Design the pin by which a crane picks up our 8.3 t outdoor substation. There are four on each cabin, so 600 a year.

Each slides in a level sleeve in the base: bore 70 mm, outside 80 mm, reaching from the wall's outside face 300 mm inward. The sleeve's axis is 80 mm above the foot of the base.

For the lift, the pin is drawn out by hand. A sling then hangs plumb from it, past an eave that stands 100 mm out from the wall. The sling's centre line is 190 mm from the wall, and it needs 30 mm to either side of that line. It must not slip off the end. Allow 36 kN on the worst pin.

The pin must stop by itself when fully out, and must not come out of its sleeve. Between lifts it stays pushed in, in rain and dust, for the life of the cabin.

Bending at the sleeve's mouth sets the diameter. At 69 mm the section modulus is 32,250 mm³, and 36,000 x 190 / 32,250 = 212 MPa. The head needs bar of at least 110 mm, and steel is weaker in thick bar. S355 of that thickness yields at about 295 MPa, too close for a lift. Quenched and tempered 42CrMo4 yields at about 550 MPa, 2.6 times the stress.

The pin is turned from one bar, head included, then cross-drilled, tapped in the head and, with that thread plugged, painted. It has 1 mm of play in the sleeve.

- **Head:** 109 mm across and 10 thick, it stands 20 mm proud all round and keeps the sling on. Its rim is chamfered by 2 mm.
- **Travel:** 220 mm puts the head just beyond the sling's 30 mm half width.
- **Stop:** a 10 mm hole, 525 mm behind the head, takes a cross pin. After 220 mm its edge meets the sleeve's inner end. The hole then lies outside the sleeve, where nothing bends the pin.
- **Length:** 545 mm under the head leaves 20 mm of steel behind the hole's centre.

The head alone gives the hand no proper hold. Pushed in, it lies flat on the wall, with 8 mm of straight rim to pinch, and the pin weighs 17 kg. The head's outer face therefore has an M12 hole on the axis, tapped 25 mm deep. An M12 bolt 120 mm long, screwed in, leaves 95 mm for the hand. It comes out again before the sling goes on, so that nobody hangs the cabin on the bolt. The hole ends 8 mm short of the sling's centre line, well away from the sleeve's mouth, where the pin bends most. Between lifts, a greased M12 set screw, 20 mm long, keeps rain and dust out of the thread.

CAD program (build123d, mm):

```python
"""Lifting pin. Pulls out past the eave, to take a spreader's plumb sling behind its head: 36 kN there bends it with 210 MPa.

Drawn upright: z = 0 is the underside of the head, which lies on the wall's outside face when the pin is pushed in, and z runs inward along the sleeve.
A bolt screwed into the head serves as a grip to draw the pin out, and is taken off before the lift.
"""

import math
from build123d import *

LIFT_PIN_D = 69
LIFT_TRAVEL = 220
SLEEVE_L = 300
LIFT_STOP_Y, LIFT_HEAD_D, LIFT_HEAD_H = SLEEVE_L + LIFT_TRAVEL + 5, 109, 10
LIFT_PIN_L = LIFT_STOP_Y + 20
GRIP_THREAD, GRIP_DRILL, GRIP_L = 12, 10.2, 25  # M12
X = Vector(1, 0, 0)
Z = Vector(0, 0, 1)
ORIGIN = (0, 0, 0)
CUT = Mode.SUBTRACT


def outline(points):
    """A closed sketch through (u, v) corners; (u, v, radius) is a rounded one."""
    spots, corners = [Vector(*p[:2]) for p in points], []
    for k, (point, at) in enumerate(zip(points, spots)):
        back, on = (spots[k - 1] - at).normalized(), (spots[(k + 1) % len(spots)] - at).normalized()
        radius, half = point[2] if len(point) > 2 else 0, math.radians(back.get_angle(on)) / 2
        reach = radius / math.tan(half)
        corners.append([at + back * reach, at + (back + on).normalized() * (radius / math.sin(half) - radius), at + on * reach] if radius else [at])
    sides = [Edge.make_line(a[-1], b[0]) for a, b in zip(corners[-1:] + corners, corners) if (b[0] - a[-1]).length > 1e-6]
    with BuildSketch() as sketch:
        make_face(sides + [Edge.make_three_point_arc(*corner) for corner in corners if len(corner) > 1])
    return sketch.sketch


def bosses(d, starts, along, length, mode=Mode.ADD):
    with Locations(*(Plane(start, z_dir=along) for start in starts)):
        Cylinder(d / 2, length, align=(Align.CENTER, Align.CENTER, Align.MIN), mode=mode)


def holes(d, starts, along, depth):
    if starts:
        bosses(d, starts, along, depth, CUT)


def turned(profile, at=ORIGIN, along=Z, mode=Mode.ADD):
    """Revolves a closed (radius, height) profile about an axis."""
    revolve(Plane(at, z_dir=along).location * Plane.XZ.location * outline(profile), Axis(at, along), mode=mode)


r, head, end = LIFT_PIN_D / 2, LIFT_HEAD_D / 2, LIFT_PIN_L
with BuildPart() as piece:
    turned([(0, -LIFT_HEAD_H), (head - 2, -LIFT_HEAD_H), (head, 2 - LIFT_HEAD_H), (head, 0), (r, 0), (r, end - 3), (r - 3, end), (0, end)])
    holes(10, [(-r, 0, LIFT_STOP_Y)], X, LIFT_PIN_D)
    thread, core = GRIP_THREAD / 2, GRIP_DRILL / 2  # the tap drill runs on by 5, and its point by 2
    turned([(0, 0), (thread, 0), (thread, GRIP_L), (core, GRIP_L), (core, GRIP_L + 5), (0, GRIP_L + 7)], (0, 0, -LIFT_HEAD_H), Z, CUT)

result = piece.part
```
